- Carries a stack of weight discs on an upright spindle.
- The spindle is turned from 50 mm bar. At the datum, a flat shoulder, it steps down to a 30 mm post that runs upward.
- The lowest disc bears on a faced hub 80 mm across, with a 31 mm bore round the post.
- Weight on it: 116.5 kg. A screw at the top of the post also clamps the stack.
- The spindle rolls to and fro at 0.4 m/s and is lifted by its top now and then.
- The stack is taken apart by hand to change the load.
- Dry laboratory air.
- Needed: 40 a year.

The shoulder is only 50 mm across and the disc's hub 80 mm, so something must spread the support. A flange on the spindle would mean starting from much thicker bar and cutting most of it away. A loose ring does the job and lets the spindle stay 50 mm.

It is a disc of 85 mm, slightly wider than the hub, and 5 mm thick. The 1,143 N act about 7.5 mm outside the shoulder. Spread round its 157 mm edge, that bends the plate to 6 x 55 / 5² = 13 MPa. Even 10 kN from the clamping screw would add only 115 MPa, well below C45's yield.

The bore is 30.2 mm, which centres it on the post yet lets it come off by hand. Its lower edge has a 1 mm chamfer to clear the corner at the shoulder.

C45 bar is turned, bored, parted and faced, then nickel-plated against handling marks and rust.

CAD program (CadQuery, mm):

```python
"""Tray."""

import cadquery as cq

LEAD_IN = 0.5
TRAY_D = 85
TRAY_T = 5
TRAY_BORE = 30.2


tray = (
    cq.Workplane("XY")
    .circle(TRAY_D / 2)
    .circle(TRAY_BORE / 2)
    .extrude(TRAY_T)
    .faces("<Z")
    .edges("%CIRCLE")
    .edges(cq.selectors.RadiusNthSelector(0))
    .chamfer(2 * LEAD_IN)
)

result = tray
```
